A drone's battery drops onto a plug in the deck below it. Dust and splashes must be kept from the contacts and from the deck's opening around the plug.

Sizes are from the plug's centre, on the deck's top:
- The opening is 30.6 x 12.6 mm, almost filled by the plug.
- Two power pins, 6 mm in diameter, stand at 9 mm either side along the long axis. Two data pins, 1.5 mm, stand at 2 mm either side.
- The seated battery's underside is 1.3 mm above the deck. Four levers, turned by hand, draw it down to there.
- A battery guide stands 9.3 mm away on one long side.
- The battery's socket has a face of 30 x 12 mm, flush with the underside. Round it is a recess 1.15 mm deep, which ends 16 mm from the centre at both ends, 8.5 mm on the guide's side and 6.5 mm on the other.
- The seal must stay on the deck when the battery is lifted.
- Outdoor use, -5 to 50 °C; 120 a year.

The seal has to fill a 1.3 mm gap and give way easily, because the levers that draw the battery down are turned by hand. Closed-cell foam, 2 mm thick, is squeezed by 35% and lets no water through its body. It comes with adhesive on one side, which keeps it on the deck.

The piece is 36 x 16 mm, so it overlaps the opening by 2.7 mm at the ends and 1.7 mm along the sides. The socket's face squeezes it round the pins, and the battery's floor squeezes its rim at the ends and on the side away from the guide. On the guide's side the outer 2 mm lie under the recess, where the gap is 2.45 mm, and aren't squeezed: there the adhesive alone seals the opening's edge, over 1.7 mm. Its long edge stays 1.3 mm clear of the battery guide. The four holes have the pins' own diameters, 6 and 1.5 mm, so the foam closes round each pin. Corners of 2 mm radius are less likely to peel. At 120 a year it is laser-cut from sheet, with no die to pay for.

CAD program (OpenSCAD, mm):

```openscad
// Connector gasket.

$fn = 96;
eps = 0.01;

ENDS = [0, 180];
GASKET = [36, 16, 2];
CONTACT_X = 9;
SENSE_PINS = [-2, 2];

width = GASKET[0];
length = GASKET[1];
thick = GASKET[2];

module block(x, y, z, r) {
    linear_extrude(z)
        offset(r = r) offset(delta = -r)
            square([x, y], center = true);
}

module bore(d, z0, z1) {
    translate([0, 0, z0 - eps])
        cylinder(d = d, h = z1 - z0 + 2 * eps);
}

// seals round each pin, and over the deck's opening
module gasket() {
    difference() {
        block(width, length, thick, 2);
        for (a = ENDS)
            rotate(a) translate([CONTACT_X, 0, 0]) bore(6, 0, thick);
        for (x = SENSE_PINS)
            translate([x, 0, 0]) bore(1.5, 0, thick);
    }
}

gasket();
```
